We need the sheet for the stator pack of a small three-phase tachometer generator. Each pack is 8 mm long, and we build 3,000 packs a year. 

A six-pole magnet ring, 30 mm across, turns inside at up to 3,500 rpm and gives about 0.5 T in the gap. The pack is bonded into a 56 mm bore. Angles run anticlockwise from the top, seen from behind. A 3 mm radial pin at 115°, its tip at radius 26, sets the pack's angle. The main motor has 18 slots, the first at 5°, and the generator's phases must line up with its phases. Three magnetic sensors look at the ring's edge at 135°, 175° and 215°, and each must sit over the middle of a tooth. The sheets of a pack are welded together along the rim, and the beads must not stand proud.

Six poles and three phases need 18 slots at one slot per pole and phase. Starting them at 5° matches the main motor and puts teeth at 135°, 175° and 215°, under the sensors.

At 3,500 rpm the flux changes at 175 Hz, so 0.5 mm M400-50A is used. At 16 sheets a pack, 48,000 pieces a year justify a progressive die. The welded pack is powder-coated to insulate its slots. Its rim and the pin's notch are masked, as each has only 0.05 mm of room a side, less than the coat's thickness.

The sheet is 55.9 outside and 31 inside, which leaves a 0.5 mm gap to the ring. Teeth have parallel flanks 2.6 apart: a slot pitch of 5.3 mm at 0.5 T gives them about 1.0 T. The slot mouths are 1.5 wide.

The pin's notch is 3.1 wide and lies behind a tooth. It leaves 3.2 mm of yoke at slot-floor level, at 1.25 T. Three round notches in the rim, 1.2 deep, take the weld beads and also lie behind teeth.

CAD program (FreeCAD, mm):

```python
"""Tacho lamination."""

from math import cos, radians, sin, tan

import FreeCAD as App
import Part
from FreeCAD import Vector

DOWEL = (3, 8)
STACK_PIN_ANGLE = 115
NOTCH_PLAY = 0.1
SLOTS = 18
SLOT_OFFSET = 5
SHEET_T = 0.5
TACHO_D = 56
TACHO_BORE = 31
TACHO_SHEET_D = TACHO_D - 0.1
TACHO_SLOT = dict(mouth=1.5, neck=16.2, top=17, floor=22.5, tooth=2.6, corner=1.5)
TACHO_SEAM_D = 3
TACHO_SEAM_ANGLES = (55, 175, 295)
TACHO_PIN_R = 26

ORIGIN = Vector(0, 0, 0)
Z_AXIS = Vector(0, 0, 1)


def polar(radius, angle):
    return (-radius * sin(radians(angle)), radius * cos(radians(angle)))


def circle_of(diameter, angles):
    return [polar(diameter / 2, a) for a in angles]


def outline(points):
    """A closed outline, one sheet thick; a third number rounds that corner."""
    corners = [Vector(p[0], p[1], 0) for p in points]
    wire = Part.makePolygon(corners + corners[:1])
    solid = Part.Face(wire).extrude(Vector(0, 0, SHEET_T))
    for x, y, *corner in points:
        if corner:
            middle = Vector(x, y, SHEET_T / 2)
            edges = [e for e in solid.Edges if e.CenterOfMass.distanceToPoint(middle) < 1e-4]
            solid = solid.makeFillet(corner[0], edges)
    return solid


def slot_half_width(slot, y, inset=0):
    """Teeth have parallel flanks."""
    half_pitch = radians(180 / SLOTS)
    return y * tan(half_pitch) - (slot["tooth"] / 2 + inset) / cos(half_pitch)


def mirrored(half):
    return [*half, *((-x, *rest) for x, *rest in reversed(half))]


def slot_outline(slot, bore):
    return mirrored([
        (slot["mouth"] / 2, bore / 2 - 1), (slot["mouth"] / 2, slot["neck"]),
        (slot_half_width(slot, slot["top"]), slot["top"]), (slot_half_width(slot, slot["floor"]), slot["floor"], slot["corner"]),
    ])


def pin_notch(pin, tip_r):
    """The notch in a lamination's rim that slides over a radial pin; it lies behind a tooth."""
    half, floor, mouth = (pin[0] + NOTCH_PLAY) / 2, tip_r - 0.3, tip_r + 4
    return mirrored([(half, mouth), (half, floor, 0.3)])


def slotted_sheet(outside, bore, slot, notch):
    # The seam lines of the two cylinders lie in the notch and in a slot, so no face is split
    disc = Part.makeCylinder(outside / 2, SHEET_T).rotated(ORIGIN, Z_AXIS, STACK_PIN_ANGLE + 90)
    hole = Part.makeCylinder(bore / 2, SHEET_T).rotated(ORIGIN, Z_AXIS, SLOT_OFFSET + 90)
    slot_solid = outline(slot_outline(slot, bore))
    cutters = [slot_solid.rotated(ORIGIN, Z_AXIS, SLOT_OFFSET + i * 360 / SLOTS) for i in range(SLOTS)]
    cutters.append(outline(notch).rotated(ORIGIN, Z_AXIS, STACK_PIN_ANGLE))
    return disc.cut(hole).cut(cutters)


TACHO_SEAM_CENTRES = circle_of(TACHO_D + 0.5, TACHO_SEAM_ANGLES)
TACHO_NOTCH = pin_notch(DOWEL, TACHO_PIN_R)

sheet = slotted_sheet(TACHO_SHEET_D, TACHO_BORE, TACHO_SLOT, TACHO_NOTCH)
sheet = sheet.cut([Part.makeCylinder(TACHO_SEAM_D / 2, SHEET_T, Vector(x, y, 0)) for x, y in TACHO_SEAM_CENTRES])

result = sheet
Part.show(result)
```
